- Holds the rear radar of an agricultural drone under a cross tube and closes the open end of its cover.
- The cross tube is 12.7 mm across, with a 4.5 mm cross hole that climbs toward the tail at 33°. The radar's axis is parallel to the tube and 52 mm from it, down and back, square to that hole.
- Radar module: 52 mm round foot, two M3 threads 32 mm apart on a line square to the drop, 160 g. Its 3 mm lead leaves at the centre.
- Cover: a cup 66 mm outside, 62 mm inside at its mouth and 106 mm long, about 50 g, to be bonded on.
- Rough landings: 5 g. Rain, fertiliser dust and a pressure hose.
- Quantity: 10,000 a year.

The radar hangs from one end, so this is a plate with an eye above it. Moulded in glass-filled nylon, it makes the plate, the cover's seat and the eye in one shot.

The plate is 3.5 mm thick and 68 mm across, 1 mm wider than the cover all round. A ring of 61.8 mm stands inside the cover's mouth and centres it for bonding. Two 3.4 mm holes take the radar's screws, and an 8 mm hole passes its lead. Left empty, that hole would stand 2.5 mm open all round the 3 mm lead, and a pressure hose would flood the cover. So the two screws are seated in neutral-cure silicone, and once they are tight the hole is filled with it round the lead, the full 3.5 mm deep against the radar's foot.

At 5 g the 0.21 kg overhang pulls with about 10 N some 47 mm from the plate. Just under the eye the tab is 28 mm wide: 490 N mm / 57 mm³ = 9 MPa.

The eye is a 19 mm block with a 13.2 mm bore that tapers to 12.8, so it draws from the mould and still slides on the tube. One drilled cross hole takes a bolt that fixes both position and angle.

The part in CadQuery (millimetres):

```python
"""Radar hanger."""

import cadquery as cq

DRAFT = 1.0
FINE_DRAFT = 0.6
CLEAR = {2.9: 3.3, 3: 3.4, 3.5: 4.0, 4: 4.5, 5: 5.5, 6: 6.6}
BRACE_D = 12.7
TAIL_RADAR_D = 66
TAIL_RADAR_DROP = 52


def make_radar_hanger():
    """The rear radar's end plate, with an eye that slides on the cross tube.

    The origin is on the radar's axis, at the plate's outer face; y runs up to the tube, z into the cover.
    """
    plate = cq.Workplane("XY").circle((TAIL_RADAR_D + 2) / 2).extrude(3.5, taper=2)

    top = TAIL_RADAR_DROP + 11
    arm_outline = (
        cq.Sketch()
        .polygon([(-22, 0), (22, 0), (10, top), (-10, top), (-22, 0)])
        .vertices()
        .fillet(6)
    )
    arm = cq.Workplane("XY").placeSketch(arm_outline).extrude(3.5, taper=2)

    rim = cq.Workplane("XY", origin=(0, 0, 3.5)).circle((TAIL_RADAR_D - 4.2) / 2).extrude(6.5, taper=DRAFT)
    rim_pocket = cq.Workplane("XY", origin=(0, 0, 10)).circle((TAIL_RADAR_D - 9) / 2).extrude(-6.5, taper=DRAFT)

    eye_outline = cq.Sketch().rect(19, 19).vertices().fillet(5)
    eye = (
        cq.Workplane("XY", origin=(0, TAIL_RADAR_DROP, 3.5))
        .placeSketch(eye_outline)
        .extrude(15.5, taper=FINE_DRAFT)
    )
    tube_hole = (
        cq.Workplane("XY", origin=(0, TAIL_RADAR_DROP, 19))
        .circle((BRACE_D + 0.5) / 2)
        .extrude(-19, taper=FINE_DRAFT)
    )

    screw_holes = cq.Workplane("XY").pushPoints([(16, 0), (-16, 0)]).circle(CLEAR[3] / 2).extrude(3.5)
    # passes the lead, and is then filled with silicone round it
    lead_hole = cq.Workplane("XY", origin=(0, 0, 3.5)).circle(4).extrude(-3.5, taper=2)

    cross_bore = cq.Workplane("YZ", origin=(10, TAIL_RADAR_DROP, 11)).circle(CLEAR[4] / 2).extrude(-21)

    return (
        plate.union(arm)
        .union(rim.cut(rim_pocket))
        .union(eye)
        .cut(tube_hole)
        .cut(screw_holes)
        .cut(lead_hole)
        .cut(cross_bore)
    )


result = make_radar_hanger()
```
